Please design the coloured centre of a toy robot's ear, which must also hold the ear on the robot. It has to stay on for good, with no loose hardware a child could swallow and no glue.

Datum: the robot's outer side wall, z outward, on the ear's axis. The wall is ABS, 2.25 mm thick, with a 4.2 mm hole, and its inner side can be reached before the case is closed. On it sits a white ABS ring with the same 4.2 mm hole. The ring's recess is 21.3 mm across with its floor at z 2.7. From that floor three bars rise 1.1 mm, centred 6 mm out round a triangle, 2 mm wide and 9.4 (inner edge) to 11.6 mm (outer edge) long. They should show, about flush.

Quantity: 40,000 a year.

Without glue or hardware, the disc has to carry its own fastening. I give it a 4 mm peg that passes through ring and wall, and heat-stake its end inside into a head 6.4 mm across and 1 mm thick. ABS moulds well and softens cleanly for staking.

The peg is 4.95 mm long under the disc, which is the 2.7 mm of ring plus the 2.25 mm wall, so the head closes on the wall without a gap. As moulded it is about 3 mm longer, the volume that becomes the head.

A hole from 1.3 mm at the face runs through disc and peg. It keeps the peg's wall near 1.3 mm, so the face doesn't sink over it.

The disc is 21 mm across and 1.2 mm thick, with a 0.4 mm round on its edge. Its three openings clear the bars by 0.12 mm along their long sides. At the slanting ends the gap runs from 0.16 mm at the bars' inner corners to 0.055 mm at the outer ones, which are the tightest spots.

The model, in CadQuery:

```python
"""Ear disc. As moulded, the peg is longer by the volume of its head.

z = 0 is the disc's underside, on the floor of the ring's recess: z 2.7 from the robot's wall.
"""

import math
import cadquery as cq

DRAFT = 0.6
SLOPE = math.tan(math.radians(DRAFT))
SHELL_WALL = 2  # the robot's side wall at its lower edge; at the ear it is 0.25 thicker
EAR_SEAT_Z = 2.7
BAR_R = 6
BAR_W = 2
BAR_LENGTHS = (9.4, 11.6)
DISC_D = 21
DISC_T = 1.2
DISC_HOLE_D = 1.3
PEG_D = 4  # the disc's peg passes through ring and wall
PEG_L = EAR_SEAT_Z + SHELL_WALL + 0.25
PEG_HEAD = (6.4, 1)  # heat-staked inside the wall: diameter, height


def ear_bars(thickness, play=0):
    """Three bars round a triangle."""
    short, long, half = BAR_LENGTHS[0] / 2 + play, BAR_LENGTHS[1] / 2 + play, BAR_W / 2 + play
    bar = (
        cq.Workplane("XY")
        .polyline([(-half, -short), (half, -long), (half, long), (-half, short)])
        .close()
        .extrude(thickness)
        .val()
    )
    return (
        cq.Workplane("XY")
        .polarArray(BAR_R, -90, 360, 3)
        .eachpoint(lambda loc: bar.moved(loc), useLocalCoordinates=True)
    )


staked = True

head, height = PEG_HEAD
end, bore = PEG_D / 2 - PEG_L * SLOPE, DISC_HOLE_D / 2 + (DISC_T + PEG_L) * SLOPE
tail = height * (head**2 / 4 - bore**2) / (end**2 - bore**2)
if staked:
    tip = [(end, -PEG_L), (head / 2, -PEG_L), (head / 2, -PEG_L - height)]
else:
    tip = [(end - tail * SLOPE, -PEG_L - tail)]

disc = (
    cq.Workplane("XZ")
    .polyline(
        [(0, DISC_T), (DISC_D / 2, DISC_T), (DISC_D / 2, 0), (PEG_D / 2, 0), *tip, (0, tip[-1][1])]
    )
    .close()
    .revolve(360, (0, 0), (0, 1))
)
disc = disc.edges(">Z").fillet(0.4)
disc = disc.edges("<Z").chamfer(0.2)
disc = disc.cut(ear_bars(DISC_T, 0.12))

hole = (
    cq.Workplane("XZ")
    .polyline(
        [
            (0, DISC_T),
            (DISC_HOLE_D / 2, DISC_T),
            (DISC_HOLE_D / 2 + 2 * PEG_L * SLOPE, DISC_T - 2 * PEG_L),
            (0, DISC_T - 2 * PEG_L),
        ]
    )
    .close()
    .revolve(360, (0, 0), (0, 1))
)

result = disc.cut(hole)
```
